- A tall helium bottle is bolted to a deck by its foot. This part steadies it 672 mm higher up.
- Bottle: 180 mm across, carbon-wound, 7 kg. It swells by up to 1.3 mm under pressure, and nothing hard may touch its fibres. A 3 mm silicone liner goes round it.
- Support: an upright plate, 6 mm thick, whose near face is 101 mm from the bottle's axis. Two M4 x 12 screws come through it toward the bottle, 40 mm to each side of the axis.
- Load: about 160 N sideways, in a hard landing.
- It is lowered over the standing bottle.
- Needed: four a year.

A closed ring holds the bottle in every direction, and can be lowered over it without a clasp. Its bore is 186 mm: the bottle and 3 mm of liner all round. The silicone gives way as the bottle swells.

I cut it by laser from 8 mm 6061 plate. The ring is 5.5 mm wide, and on the support's side it runs out into a straight foot, 100 mm long, which lies flat against the upright plate. The 160 N pass through that foot directly.

The two M4 threads enter the edge of the plate, which sets its thickness: 8 mm leaves 2 mm of metal on either side of the thread. They are 8 mm deep, for the 6 mm of screw that pass the support. At 40 mm from the middle the bore has curved away, so about 6 mm remain between the hole's end and the liner.

The part in OpenSCAD (millimetres):

```openscad
// Bottle hoop. Steadies a helium bottle from the gusset; the origin is on the bottle's axis.

$fn = 360;

STRUT_PLANE = 610;
GUSSET = 6;
BOTTLE_AT = 506;
BOTTLE_R = 90;
HOOP = 8;
HOOP_SCREWS = 40;
HOOP_LINER = 3;
PITCH = 0.7;  // M4
SIDES = [1, -1];
eps = 0.01;

reach = STRUT_PLANE - GUSSET / 2 - BOTTLE_AT;
outside = BOTTLE_R + HOOP_LINER + 5.5;

// Blind tapped hole: the thread, then the core hole and the drill's point.
module tap(size, deep) {
    core = (size - PITCH) / 2;
    floor_at = deep + 2 * PITCH;
    rotate_extrude()
        polygon([
            [0, -eps], [size / 2, -eps], [size / 2, deep],
            [core, deep], [core, floor_at], [0, floor_at + 0.6 * core]
        ]);
}

difference() {
    linear_extrude(HOOP)
        difference() {
            union() {
                circle(outside);
                translate([0, -HOOP_SCREWS - 10])
                    square([reach, 2 * (HOOP_SCREWS + 10)]);
            }
            circle(BOTTLE_R + HOOP_LINER);
        }
    for (side = SIDES)
        translate([reach, side * HOOP_SCREWS, HOOP / 2])
            rotate([0, -90, 0])
                tap(4, 8);
}
```
